A drone stands on two skids, each a pair of 8 mm tubes lying side by side, 10 mm between their axes. This part joins a pair to the outer face of a 2 mm leg plate, which is the datum; the tubes run square through it. An M3 screw fixes the part to the plate, 11.3 mm above the tubes' axes, and the plate's edge is cut away round the tubes to 5.6 mm from each axis. The ground is 6.2 mm below the axes and should touch only the skids' end caps. Four such joints share landings of 4.5 kg at 0.5 m/s, on wet grass and gravel. The tubes are never taken out again.

Two round sockets and a screw lug make one simple moulding. Glass-filled nylon is tough enough for gravel and can't rust.

The sockets are 5.6 mm in radius at the plate, so they nest in its cut edge and share the load with it, and they stay 0.6 mm off the ground. They reach 14 mm outward and 4 mm inward, past the plate's far face. That gives each tube 18 mm of glued length, and the tubes can't tilt on the single screw.

The bores are 8.2 mm at the plate and widen slightly to both ends, because two core pins meet there. The 0.2 mm of play is for the glue. The wall is 1.5 mm at the plate, where the load enters, and about 1.1 mm at the outer end. The lug is 4 mm thick and blends down into both sockets.

CAD program (OpenSCAD, mm):

```openscad
// Skid saddle. Twin socket along z, with a lug that lies on the leg plate's outer face at z = 0.

$fn = 96;
eps = 0.01;

M3_CLEAR = 3.2;
DRAFT = 1.0;
CORE_DRAFT = 0.7;
TUBE_D = 8.0;
GLUE_PLAY = 0.2;
SKID_Z = 6.2;
SKID_PITCH = 10.0;
SKID_SCREW_Z = 17.5;
SADDLE_R = 5.6;
SADDLE_IN = 4.0;
SADDLE_OUT = 14.0;
SADDLE_LUG_R = 4.8;
SADDLE_LUG_T = 4.0;

lug_y = SKID_SCREW_Z - SKID_Z;

function lean(height, angle = DRAFT) = height * tan(angle);

// What two tapered pins of the mould leave: a hole of this diameter at their tips, which meet at z = 0.
module core_pins(diameter) {
    low = SADDLE_IN + eps;
    high = SADDLE_OUT + eps;
    rotate_extrude()
        polygon([
            [0, -low],
            [diameter / 2 + lean(low, CORE_DRAFT), -low],
            [diameter / 2, 0],
            [diameter / 2 + lean(high, CORE_DRAFT), high],
            [0, high]
        ]);
}

module socket() {
    rotate_extrude()
        polygon([
            [0, -SADDLE_IN],
            [SADDLE_R - lean(SADDLE_IN), -SADDLE_IN],
            [SADDLE_R, 0],
            [SADDLE_R - lean(SADDLE_OUT), SADDLE_OUT],
            [0, SADDLE_OUT]
        ]);
}

module web_outline() {
    polygon([
        [-SKID_PITCH * 0.7, 0],
        [SKID_PITCH * 0.7, 0],
        [SADDLE_LUG_R - 0.1, lug_y],
        [0.1 - SADDLE_LUG_R, lug_y]
    ]);
}

module lug() {
    translate([0, lug_y, 0])
        cylinder(h = SADDLE_LUG_T, r1 = SADDLE_LUG_R, r2 = SADDLE_LUG_R - lean(SADDLE_LUG_T));
    // Drafted web between the lug's eye and the sockets
    hull() {
        linear_extrude(eps)
            web_outline();
        translate([0, 0, SADDLE_LUG_T - eps])
            linear_extrude(eps)
                offset(delta = -lean(SADDLE_LUG_T))
                    web_outline();
    }
}

difference() {
    union() {
        for (x = [-1, 1] * SKID_PITCH / 2)
            translate([x, 0, 0])
                socket();
        lug();
    }
    for (x = [-1, 1] * SKID_PITCH / 2)
        translate([x, 0, 0])
            core_pins(TUBE_D + GLUE_PLAY);
    translate([0, lug_y, -eps])
        cylinder(h = SADDLE_LUG_T + 2 * eps, d = M3_CLEAR);
}
```
